The rear pad of a back-support suit's left thigh cuff needs its outer skin, to which the seat's elastic and air muscles are anchored over a width of about 78 mm with up to 520 N: 200 N from each of two muscles and 120 N from the elastic. The pad has a 4 mm foam core and a 0.5 mm knit backing whose corners, in millimetres from the middle of the lumbar panel (x to the wearer's right, y up), are (-46, -250), (-124, -250), (-140, -290), (-227, -356), (-227, -409), (-126, -412), (-60, -456), (-23, -468), (-32, -350) and (-44, -326). It rubs on clothing and takes sweat all day, and 2,000 are made a year.

The skin carries the pull into the pad, so it is a woven twill and not a knit. At 0.5 mm thick and 78 mm wide it sees 520/39 = 13.3 N/mm², or 6.7 N for each millimetre of width. The twill's warp runs along the pull and must break at no less than 1,000 N on a 50 mm strip, which is 20 N per millimetre and leaves a factor of 3.

It is cut out with its allowance and drawn over a form of the pad's shape. Twill hardly stretches, so the allowance is snipped at the three hollow bends and notched at the tight corners, to lie flat. The edge on the side away from the leg is rounded at 4 mm, so the cloth goes over it without a hard crease.

Round the whole outline 10 mm of cloth is turned in under the foam. The seam to the backing goes through this allowance, so the skin's raw edge is hidden, though the backing's cut edge shows at the rim, and the foam gives way to the extra ply. The corners are rounded, with the largest radius on the lower edge.

The part in FreeCAD (millimetres):

```python
"""Left thigh face."""

import math

import FreeCAD as App
import Part
from FreeCAD import Vector


def flipped_x(corners):
    return [(-x, *rest) for x, *rest in reversed(corners)]


KNIT = 0.5
FOAM = 4
PAD_EDGE, SEAM_ALLOWANCE = 4, 10
THIGH_PANEL = [(46, -250, 8), (124, -250, 8), (140, -290, 40), (227, -356, 8), (227, -409, 10), (126, -412, 40), (60, -456, 80), (23, -468, 6), (32, -350, 60), (44, -326, 40)]


def corner(before, here, after):
    """A corner's place, the ways into and out of it, its turn to the left in radians, and its radius."""
    place = Vector(*here[:2], 0)
    way_in = (place - Vector(*before[:2], 0)).normalize()
    way_out = (Vector(*after[:2], 0) - place).normalize()
    return place, way_in, way_out, math.atan2(way_in.cross(way_out).z, way_in.dot(way_out)), here[2]


def all_round(corners):
    return [corner(corners[k - 1], here, corners[(k + 1) % len(corners)]) for k, here in enumerate(corners)]


def outline(corners):
    """The face inside a list of corners, each rounded by its radius."""
    arcs = []
    for place, way_in, way_out, turn, radius in all_round(corners):
        reach = radius * math.tan(abs(turn) / 2)
        middle = place + (way_out - way_in).normalize() * (radius / math.cos(turn / 2) - radius)
        arcs.append((place - way_in * reach, middle, place + way_out * reach))
    edges = []
    for k, (start, middle, end) in enumerate(arcs):
        edges.append(Part.LineSegment(arcs[k - 1][2], start).toShape())
        if (end - start).Length > 1e-6:
            edges.append(Part.Arc(start, middle, end).toShape())
    return Part.Face(Part.Wire(edges))


def stepped_left(place, way_in, way_out, turn, radius, by):
    spot = place + Vector(0, 0, 1).cross(way_in + way_out).normalize() * (by / math.cos(turn / 2))
    return spot.x, spot.y, max(radius - by * math.copysign(1, turn), 0) if radius else 0


def inset(corners, by):
    """The corners of the outline that runs a distance inside another."""
    turns = all_round(corners)
    return [stepped_left(*c, by * math.copysign(1, sum(t[3] for t in turns))) for c in turns]


def pad_block(corners, under=0):
    """The shape of a pad above its backing, or of the room under its face."""
    height = FOAM + KNIT - under
    block = outline(inset(corners, under)).extrude(Vector(0, 0, height))
    top_edges = [e for e in block.Edges if e.CenterOfMass.z > height - 0.01]
    return block.makeFillet(PAD_EDGE - under, top_edges)


def pad_room(corners):
    """What a face is wrapped round: the foam, and under it the opening inside the seam allowance."""
    below = Part.makeBox(300, 300, KNIT + 1, Vector(-250, -500, -1))
    foam = pad_block(corners, KNIT).cut(below)
    opening = outline(inset(corners, SEAM_ALLOWANCE)).extrude(Vector(0, 0, KNIT))
    return foam.fuse(opening).removeSplitter()


corners = flipped_x(THIGH_PANEL)

outside, room = pad_block(corners), pad_room(corners)
bottom_edges = [e for e in outside.Edges if e.CenterOfMass.z < 0.01]
face = outside.makeFillet(KNIT - 0.05, bottom_edges).cut(room)

result = face
Part.show(result)
```
